One side of a robot's tilting wrist hangs in a ball bearing, and the trunnion is the journal that joins the two. All distances run outward from the wrist's flat hub, which has a 30 mm bore through its 11 mm wall and four M4 threads on a 46 mm circle: the bearing, 60 × 78 × 10 mm, lies from 5 to 15 mm, and a shoulder against its inner ring may be 68 mm across at most. An 8 mm motor lead passes along the axis, gripped in a rubber bush of 24 mm diameter and 8 mm length, the bearing load reaches 1.6 kN, and 300 trunnions are needed a year.

A short hollow stub does the job, turned from C45 bar. Its seat is 60.02 mm, ground, so the bearing's inner ring presses on and can't creep while the wrist swings to and fro. A 66 mm shoulder, 4 mm thick, stops the ring at 15 mm and stays clear of the outer one.

A 30 mm spigot, 4 mm long, centres the trunnion in the hub and takes the load off the screws. Over 3 mm of full contact that is 1,600 / (30 × 3) = 18 MPa.

The four M4 screws go in from the outer end, with their heads sunk 4 mm so that nothing stands out toward the moving lead. On a 46 mm circle they fit between the 24 mm bore and the bearing seat. The bore runs straight through and holds the lead's bush. Oil protects the steel.

The part in OpenSCAD (millimetres):

```openscad
// Trunnion.

$fn = 96;
eps = 0.01;

FIT = 0.04;  // comes off a spigot
TIGHT = 0.02;  // goes on a shaft under a bearing
LEAD_IN = 0.5;
CLEAR_4 = 4.5;

SW5_OUT_PCD = 46;  // strain wave 20
WRIST_BEARING_BORE = 60;
TRUNNION_PILOT = 30;
TRUNNION_BORE = 24;
TRUNNION_L = 19;
TRUNNION_SPOTS = 4;

START = -4;
FLANGE_D = 66;
FLANGE_Z = TRUNNION_L - 4;
SPOTFACE_D = 8;
SPOTFACE_DEPTH = 4;


module machine(d, depth) {
    for (k = [0 : TRUNNION_SPOTS - 1])
        rotate([0, 0, 360 * k / TRUNNION_SPOTS])
            translate([SW5_OUT_PCD / 2, 0, TRUNNION_L - depth])
                children_free_hole(d, depth);
}


module children_free_hole(d, depth) {
    // the drill that reaches the seat face runs out through it
    below = depth >= TRUNNION_L ? eps : 0;
    translate([0, 0, -below])
        cylinder(d = d, h = depth + below + eps);
}


module turn() {
    pilot = (TRUNNION_PILOT - FIT) / 2;
    seat = (WRIST_BEARING_BORE + TIGHT) / 2;
    flange = FLANGE_D / 2;
    bore = TRUNNION_BORE / 2;

    rotate_extrude()
        polygon([
            // outside
            [pilot - LEAD_IN, START],
            [pilot, START + LEAD_IN],
            [pilot, 0],
            [seat - LEAD_IN, 0],
            [seat, LEAD_IN],
            [seat, FLANGE_Z],
            [flange - LEAD_IN, FLANGE_Z],
            [flange, FLANGE_Z + LEAD_IN],
            [flange, TRUNNION_L - LEAD_IN],
            [flange - LEAD_IN, TRUNNION_L],
            // inside
            [bore + LEAD_IN, TRUNNION_L],
            [bore, TRUNNION_L - LEAD_IN],
            [bore, START + LEAD_IN],
            [bore + LEAD_IN, START],
        ]);
}


difference() {
    turn();
    machine(SPOTFACE_D, SPOTFACE_DEPTH);  // screw heads
    machine(CLEAR_4, TRUNNION_L);  // screw holes
}
```
